- Carries a rover wheel on its driven axle and gives the axle's lip seal a surface to run on.
- Twelve are needed a year.
- Datum: the outer face of the axle bearing's inner ring, against which the hub is clamped. Distances run outward.
- Axle: 20 mm in diameter, ending at 37.7 mm with an M8 thread in its end. Its key has round ends, is 6 mm wide, lies from 3.7 to 35.7 mm and reaches 12.5 mm from the axis.
- Seal: made for a 30 mm shaft, with its lip at about 6 mm. Its housing, 56 mm across, ends at 11.7 mm.
- Wheel: a 66 mm H8 bore with its floor at 50.7 mm, and four holes for M6 screws on a 53 mm circle.
- Loads: 56 Nm of torque, and 373 N sideways at 150 mm radius.
- Sand and water reach everything outside the seal.

Three diameters must run true to each other: the bore, the seal's sleeve and the wheel's spigot. I turn all three in one chucking, then broach the keyway through.

The sleeve is 30 mm across up to 22 mm from the bearing, clear of the seal housing. A cone then leads into a flange 14 mm thick, which holds the four M6 threads at full depth. Its rim is 65.88 mm, which slips easily into the wheel.

A recess 12 mm deep takes a washer and the axle screw's head. Its floor lies 1 mm beyond the axle's end, so the screw clamps the hub and not the axle. The keyway runs on beneath the seal to the bearing, and the joint with the wheel is not watertight. Once the screw is tight, I therefore have silicone sealant laid over its head and the washer, out to the recess's wall. The washer's 3 mm and the head's 8 mm leave 1 mm of the recess for it, so it stays clear of the wheel. It must be cut out before the hub can come off, and laid anew afterwards. Laid any earlier, it would get into the axle's thread and spoil the screw's thread lock.

The key presses with 5.6 kN on 26 x 2.5 mm, or 86 MPa, and only 1.85 mm of sleeve remains over the keyway's corners. That calls for 7075. I have the hub hard anodised, which gives the seal lip a surface that sand wears slowly. A layer of 0.05 mm would also narrow the bore by 0.05 mm, and the hub would not go onto its axle, so bore, keyway and threads are masked. Sleeve and rim grow by as much, so I turn them 0.05 mm under their finished sizes. The layer comes out too rough for a lip, and the sleeve is polished afterwards.

The model, in FreeCAD, has the sizes after anodising:

```python
"""Hub. Keyed to the axle; the lip seal runs on its sleeve, and a cone leads from that into the flange"""

import math
import FreeCAD as App
import Part
from FreeCAD import Vector

WHEEL_Y = 231
HUB_R, HUB_FACE, HUB_SCREW_R = 33, 55, 26.5         # the wheel's bore: radius, floor from the wheel's inner face, radius of the screws' circle
BOX_Y, SIDE_T = 170, 5
SIDE_Y = BOX_Y + SIDE_T
CASE_H = 52
CASE_FLOOR = 2
DRIVE_Y = SIDE_Y + (CASE_H - CASE_FLOOR) / 2
DRIVE_L = 46.6
OUTER_Y = DRIVE_Y + DRIVE_L / 2
AXLE_D = 20
BEARING_W = 12
SLEEVE_R = 15
KEY_W = 6
KEY_WAY = 12.8
KEY_PLAY = 0.04                                     # D10 in the hubs
HUB_Y = OUTER_Y + BEARING_W


def polar(radius, angle):
    return radius * math.cos(math.radians(angle)), radius * math.sin(math.radians(angle))


def ring_of(radius, count):
    return [polar(radius, 360 * k / count) for k in range(count)]


def drill(shape, z, points, d, depth):
    return shape.cut([Part.makeCylinder(d / 2, depth, Vector(x, y, z - depth)) for x, y in points])


def turn(profile):
    """Revolves (radius, z) points about Z."""
    points = [Vector(r, 0, z) for r, z in profile]
    half = Part.Face(Part.makePolygon(points + points[:1]))
    return half.revolve(Vector(0, 0, 0), Vector(0, 0, 1), 360)


def keyway(shape, width, to, z0, z1):
    width += KEY_PLAY
    return shape.cut(Part.makeBox(to, width, z1 - z0, Vector(0, -width / 2, z0)))


HUB_L = WHEEL_Y + HUB_FACE - HUB_Y
SPIGOT_R = HUB_R - 0.06
HUB_OUTSIDE = [(SLEEVE_R - 1, 0), (SLEEVE_R, 2), (SLEEVE_R, 22), (22, HUB_L - 14), (SPIGOT_R, HUB_L - 14), (SPIGOT_R, HUB_L - 0.8), (HUB_R - 0.8, HUB_L)]
HUB_INSIDE = [(14, HUB_L), (14, HUB_L - 12), (AXLE_D / 2, HUB_L - 12), (AXLE_D / 2, 0.5), (AXLE_D / 2 + 0.5, 0)]

# Hard anodised 0.05 thick, with bore, keyway and threads masked; sealant covers the axle screw and its washer in the recess
hub = turn(HUB_OUTSIDE + HUB_INSIDE)
hub = keyway(hub, KEY_W, KEY_WAY, 0, HUB_L)
hub = drill(hub, HUB_L, ring_of(HUB_SCREW_R, 4), 6, 14)

result = hub.removeSplitter()
Part.show(result)
```
